A servo in a robot's elbow drives the wrist's bending axis through a 2:1 spur pair, and this is the small wheel on the motor's shaft. Measured from the motor's flange face, the 19 mm shaft runs from a collar at 5 mm to its end at 37 mm; it has an M8 centre thread and a key 6 mm wide and 20 mm long, from 13 to 33 mm, whose top is 12 mm from the axis. The mating gear has 88 teeth of module 1.5, cut 0.15 mm thin, 99 mm away and between 34 and 48 mm from the flange. The motor goes in with its wheel already fitted, through a 70 mm bore 30 mm deep, into a 76 mm chamber that ends at 53 mm. Peak torque is 9.5 N·m at up to 3,600 rpm, in grease. We need 400 a year.

A 2:1 ratio against 88 teeth means 44 teeth of module 1.5. Their 69 mm tip circle just passes the 70 mm bore, so motor and pinion go in as one unit.

The teeth run from 33 to 49 mm, 1 mm past the gear at either side, so small axial errors cost no face width. A 36 mm hub carries them out from the collar. The bore ends at 38 mm, 1 mm beyond the shaft, so that a washer and the end screw clamp the pinion and not the shaft; a 26 mm recess takes the washer.

The tooth force is only 9.5 / 0.033 = 288 N, so speed and wear decide the material: 16MnCr5, hobbed, case-hardened and polished, with a ground bore. The teeth aren't ground after hardening. They are cut 0.15 mm thin, so with the gear's share the flanks would let the centres close by 0.41 mm. The tips clear the roots by only 0.25 × 1.5 = 0.375 mm, and that is where the pair binds.

The part in FreeCAD (millimetres):

```python
"""J5 pinion."""

import math
import FreeCAD as App
import Part
from FreeCAD import Vector

LEAD_IN = 0.5
KEYS = {16: (5, 5, 16, 3), 19: (6, 6, 20, 3.5), 24: (8, 7, 32, 4), 35: (10, 8, 50, 5)}  # width, height, length, sunk: DIN 6885 A, by shaft
J5_PINION = {"module": 1.5, "teeth": 44, "start": 33, "end": 49, "shift": 0, "backlash": 0.15}  # start, end: the teeth along the piece's z
J5_PINION_STEPS = {"start": 5, "outside": [(36, 33), (69, 49)], "inside": [(19, 38), (26, 49)]}  # (diameter, end)


def polar(radius, angle, z=0):
    return Vector(radius * math.cos(math.radians(angle)), radius * math.sin(math.radians(angle)), z)


def stepped(start, steps, side):
    """One side of a turned profile, with its outer corners chamfered; side is 1 outside and -1 in a bore."""
    points = []
    for k, (d, end) in enumerate(steps):
        begin = steps[k - 1][1] if k else start
        for z, way, other in ((begin, 1, k - 1), (end, -1, k + 1)):
            beside = 0 <= other < len(steps)
            drop = side * (d - steps[other][0]) / 2 if beside else 9
            corner = [(d / 2 - side * LEAD_IN, z), (d / 2, z + way * LEAD_IN)] if drop > 1.6 else [(d / 2, z)]
            points += corner[::way]
    return points


def turned(steps):
    """Revolves a stepped piece about z."""
    outside = stepped(steps["start"], steps["outside"], 1)
    inside = stepped(steps["start"], steps["inside"], -1)
    points = [Vector(r, 0, z) for r, z in outside + inside[::-1]]
    section = Part.Face(Part.makePolygon(points + points[:1]))
    return section.revolve(Vector(0, 0, 0), Vector(0, 0, 1), 360)


def half_tooth(radius, module, teeth, shift, backlash):
    """Half the angle, in degrees, that a 20 degree involute tooth takes up at a radius."""
    pressure, pitch_radius = math.radians(20), module * teeth / 2
    roll = math.acos(min(1, pitch_radius * math.cos(pressure) / radius))
    thickness = module * (math.pi / 2 + 2 * shift * math.tan(pressure)) - backlash
    return math.degrees(thickness / 2 / pitch_radius + math.tan(pressure) - pressure - math.tan(roll) + roll)


def flank(gear, low, high, count=5):
    """(radius, half angle) up a flank, from low to high modules about the pitch circle."""
    module, teeth, shift = gear["module"], gear["teeth"], gear["shift"]
    radii = [module * (teeth / 2 + shift + low + (high - low) * k / (count - 1)) for k in range(count)]
    return [(r, half_tooth(r, module, teeth, shift, gear["backlash"])) for r in radii]


def hobbed(blank, gear):
    """Cuts the gaps of a spur gear; a tooth stands on +x."""
    start, end, teeth = gear["start"], gear["end"], gear["teeth"]
    sides = [[polar(r, side * (180 / teeth - half), start) for r, half in flank(gear, -1.25, 1.05, 7)] for side in (1, -1)]
    flanks = []
    for side in sides:
        curve = Part.BSplineCurve()
        curve.interpolate(side)
        flanks.append(curve.toShape())
    root = Part.LineSegment(sides[1][0], sides[0][0]).toShape()
    outer = Part.makePolygon([sides[0][-1], Vector(sides[0][-1].x + gear["module"], 0, start), sides[1][-1]])
    profile = Part.Face(Part.Wire([flanks[0], *outer.Edges, flanks[1], root]))
    gap = profile.extrude(Vector(0, 0, end - start))
    gaps = [gap.rotated(Vector(0, 0, 0), Vector(0, 0, 1), (k + 0.5) * 360 / teeth) for k in range(teeth)]
    return blank.cut(gaps)


def broached_keyway(blank, steps):
    """On +x, through the first bore."""
    bore, end = steps["inside"][0]
    width, height, length, sunk = KEYS[bore]
    reach = bore / 2 + height - sunk + 0.3
    return blank.cut(Part.makeBox(reach, width, end - steps["start"], Vector(0, -width / 2, steps["start"])))


steps = J5_PINION_STEPS
gear = J5_PINION

wheel = turned(steps)
# the seam of the turned faces goes into a tooth gap and the keyway, so no face is split
wheel = wheel.rotated(Vector(0, 0, 0), Vector(0, 0, 1), 180 / gear["teeth"])
wheel = broached_keyway(wheel, steps)
wheel = hobbed(wheel, gear)

result = wheel
Part.show(result)
```
